- Core of a moulded drone blade that turns anticlockwise from above. A skin of glass-filled nylon is moulded over it in a second shot.
- Datum: pivot axis z, x toward the tip, y toward the leading edge, z = 0 at the root's middle.
- Finished blade, as x: leading y / trailing y, pitch, thickness, rise:
  - 16: 14.5/-14.5, 0°, 9.4, 0
  - 36: 15.5/-18, 5°, 9.6, 0
  - 70: 21/-32, 15°, 10, 1
  - 120: 27/-48, 18°, 9.6, 3
  - 190: 27/-49, 15°, 9, 5
  - 280: 24/-44, 12°, 8, 8
  - 380: 20/-37, 10°, 6.6, 11
  - 480: 15/-30, 8°, 5, 14
  - tip at 596
- Root: 32 mm wide, 10 mm thick, with a 10 mm hole for the pivot bush.
- The whole blade pulls 4.2 kN on its pivot.
- The core must stay centred while the skin is injected.
- 80,000 a year.

Solid nylon 10 mm thick cools slowly and sinks. The core therefore takes 40% of the blade's thickness, about 4 mm at its thickest, and leaves some 3 mm of skin on each side. Neither shot is then thick.

It is PA6-GF30, so that the nylon skin fuses to it and both carry the pull. It follows the blade's twist and camber. It starts at 7% of the chord and ends at about 60%, less toward the tip, because the blade behind that is thin enough for one shot. For the same reason it stops at x = 480.

Three pairs of pips, near x = 122, 282 and 382, reach 0.15 mm past the blade's faces. The second mould grips them and holds the core in the middle.

At the root the core is a 26 mm wide eye, 4.2 mm thick, with the 10 mm hole right through. The skin covers its rim by 3 mm.

The part in CadQuery (millimetres):

```python
"""Blade spar ccw."""

from math import cos, radians, sin, tan
import cadquery as cq

ROTOR_D = 1270
PIVOT_R = 39
PIVOT_BUSH = 10
ROOT_T = 10
ROOT_R = 16
BLADE_L = ROTOR_D / 2 - PIVOT_R
BLADE = [(16, 14.5, -14.5, 0, 9.4, 0), (36, 15.5, -18, 5, 9.6, 0), (70, 21, -32, 15, 10, 1), (120, 27, -48, 18, 9.6, 3), (190, 27, -49, 15, 9, 5),
         (280, 24, -44, 12, 8, 8), (380, 20, -37, 10, 6.6, 11), (480, 15, -30, 8, 5, 14), (555, 8, -25, 7, 3.4, 17), (BLADE_L, -6, -20, 6, 1.8, 18)]
BLADE_LAND = 0.9
SPAR_SHARE, SPAR_FRONT, SPAR_BACK, SPAR_PIPS = 0.4, 0.07, (0.6, 0.6, 0.62, 0.6, 0.6, 0.56, 0.5, 0.32), (3, 5, 6)
X = cq.Vector(1, 0, 0)


def parted_pad(start, end, width, start_r, end_r, half, draft):
    """An outline on the parting plane, drafted to both sides."""
    sections = []
    for z in (-half, 0, half):
        inset = abs(z) * tan(radians(draft))
        section = (
            cq.Sketch()
            .rect(end - start - 2 * inset, width - 2 * inset)
            .vertices("<X").fillet(start_r - inset)
            .reset()
            .vertices(">X").fillet(end_r - inset)
            .reset()
        )
        sections.append(section.moved(cq.Location(cq.Vector((start + end) / 2, 0, z))))
    return cq.Workplane("XY").placeSketch(*sections).loft(ruled=True)


def blade_line(row, hand, face, front=0, back=1):
    """Points along the chord of a section: face 1 is its back, -1 its belly, 0 its camber line."""
    x, lead, trail, pitch, thick, rise = row
    points = []
    for t in (front + (back - front) * share for share in (0, 0.04, 0.12, 0.3, 0.5, 0.75, 1)):
        y, fullness = lead + (trail - lead) * t, 3.5 * t ** 0.5 * (1 - t) ** 2
        camber = 0.14 * (lead - trail) * t * (1 - t) * min(pitch / 6, 1)
        points.append(cq.Vector(x, hand * y, rise + y * tan(radians(pitch)) + camber + face * (BLADE_LAND + (thick - BLADE_LAND) * fullness) / 2))
    return points


def blade_curve(points):
    return cq.Edge.makeSpline(points, parameters=[0, 0.06, 0.15, 0.32, 0.51, 0.75, 1])


def blade_section(row, hand, share=1, *chord):
    back, belly = blade_line(row, hand, share, *chord), blade_line(row, hand, -share, *chord)
    return cq.Wire.assembleEdges([
        blade_curve(back),
        cq.Edge.makeLine(back[-1], belly[-1]),
        blade_curve(belly),
        cq.Edge.makeLine(belly[0], back[0]),
    ])


def blade_spar(hand):
    """A blade is too thick for one shot: the spar is moulded first, and the skin is fused round it while its pips keep it in the middle"""
    sections = [blade_section(row, hand, SPAR_SHARE, SPAR_FRONT, back) for row, back in zip(BLADE, SPAR_BACK)]
    spar = cq.Workplane(obj=cq.Solid.makeLoft(sections, True))
    spar = spar.union(parted_pad(3 - ROOT_R, 20, 2 * (ROOT_R - 3), 10.5, 2, SPAR_SHARE * ROOT_T / 2 + 0.1, 0.6))
    for row in (BLADE[k] for k in SPAR_PIPS):
        middle, top = (blade_line(row, hand, face, 0.2)[0] for face in (0, 1))
        lean = radians(hand * (row[3] - 5))
        way = cq.Vector(0, -sin(lean), cos(lean))
        half = (top - middle).dot(way) + 0.15
        pip = (
            cq.Workplane(cq.Plane(origin=middle + X * 2.5, xDir=X, normal=X.cross(way)))
            .polyline([(0, half), (1.4, half), (2, 0), (1.4, -half), (0, -half)])
            .close()
            .revolve(360, (0, 0, 0), (0, 1, 0))
        )
        spar = spar.union(pip)
    return spar.cut(cq.Workplane("XY").circle(PIVOT_BUSH / 2).extrude(ROOT_T / 2, both=True))


result = blade_spar(1)
```
